A child's left hand slips under a strap on the end of a toy accordion and pulls the bellows open with it. This piece is the inner half. Measured from the centre of the end cover's outer face, an M3 screw holds it to the case's side, 92.6 mm out and 26 mm back from that face; the cover's edge is 91 mm out. The hand needs 19 mm of room above the cover. Across the middle, a 25 x 60 mm hook tape is sewn on top, where the other half overlaps and adjusts. In a 50 N yank each half takes 25 N straight off the cover. It touches skin, and 100,000 are needed a year.

Leather is soft on the hand and doesn't fray at a cut edge or a screw hole. A strip 2 mm thick and 25 mm wide, as wide as the tape, is cut on a steel-rule die.

It is then shaped over a form, so that it stands open and a small hand can slide in. From the screw it runs up the case's side, turns 73° round the cover's edge at a 5 mm radius, rises at 17° and levels out through a 25 mm radius. The flat end reaches 30 mm past the middle and carries the whole tape.

The screw hole is 3.2 mm, 8 mm from the end. At the 17° slope, 25 N off the cover means a tension of 25 / sin 17° = 86 N. The weakest place is between the hole and the strap's end, where the screw could tear out along two lines of 8 - 1.6 = 6.4 mm: 86 N / (2 x 6.4 x 2 mm) = about 3.4 MPa. Beside the hole it is 86 N / (21.8 x 2 mm) = about 2 MPa. Both are light for leather.

The model, in CadQuery:

```python
"""Inner hand strap.

The origin is on the strap's outer face, at the middle of its screw end.
x runs along the case's side toward the end cover, whose outer face is at x = 34;
z runs inward, and the cover's centre is at z = 94.6.
"""

from math import cos, radians, sin, tan
import cadquery as cq

WIDTH = 180
WALL = 2
DRAFT = 1
SLANT = tan(radians(DRAFT))
FOLDS = 14
CARD_T = 0.5
BASS_Y = WALL + (6 * FOLDS - 2) * CARD_T
BASS_DEPTH = 38
END_T = 3
BASS_RIM = BASS_Y + BASS_DEPTH
STRAP_T = 2
SNAP_STACK = 3.6
ANCHOR_Y = 58
STRAP_HOLE = 3.2
HAND_W, HAND_END, HAND_ROOM, HAND_EDGE_R, HAND_R = 25, 8, 19, 5, 25
TAPE_L = 60
STRAP_X = WIDTH / 2 + SNAP_STACK + ANCHOR_Y * SLANT
PAD_X = STRAP_X - STRAP_T


def on_arc(centre, radius, angle):
    """Point of a bend where the strap has turned by angle from +x."""
    return centre[0] + radius * sin(angle), centre[1] - radius * cos(angle)


# Half of the hand strap: along the case, round the cover's edge by angle a, and over the hand at room above the cover.
a, edge = radians(73), WALL
along = HAND_END + BASS_RIM + END_T - edge - ANCHOR_Y
slant = (HAND_ROOM + edge - HAND_EDGE_R * sin(a) - HAND_R * (1 - sin(a))) / cos(a)
flat = PAD_X + TAPE_L / 2 - HAND_EDGE_R * (1 - cos(a)) - slant * sin(a) - HAND_R * cos(a)

# Centres of the two bends
edge_c = (along, STRAP_T + HAND_EDGE_R)
hand_c = (
    edge_c[0] + slant * cos(a) - (HAND_R - HAND_EDGE_R) * sin(a),
    edge_c[1] + slant * sin(a) + (HAND_R - HAND_EDGE_R) * cos(a),
)
end = radians(90)
middle = (a + end) / 2
top = hand_c[1] + flat

strap = (
    cq.Workplane("XZ")
    .moveTo(0, 0)
    .lineTo(along, 0)
    .threePointArc(on_arc(edge_c, HAND_EDGE_R + STRAP_T, a / 2), on_arc(edge_c, HAND_EDGE_R + STRAP_T, a))
    .lineTo(*on_arc(hand_c, HAND_R + STRAP_T, a))
    .threePointArc(on_arc(hand_c, HAND_R + STRAP_T, middle), on_arc(hand_c, HAND_R + STRAP_T, end))
    .lineTo(hand_c[0] + HAND_R + STRAP_T, top)
    .lineTo(hand_c[0] + HAND_R, top)
    .lineTo(*on_arc(hand_c, HAND_R, end))
    .threePointArc(on_arc(hand_c, HAND_R, middle), on_arc(hand_c, HAND_R, a))
    .lineTo(*on_arc(edge_c, HAND_EDGE_R, a))
    .threePointArc(on_arc(edge_c, HAND_EDGE_R, a / 2), (along, STRAP_T))
    .lineTo(0, STRAP_T)
    .close()
    .extrude(HAND_W / 2, both=True)
)

hole = cq.Workplane("XY").center(HAND_END, 0).circle(STRAP_HOLE / 2).extrude(STRAP_T)

result = strap.cut(hole)
```
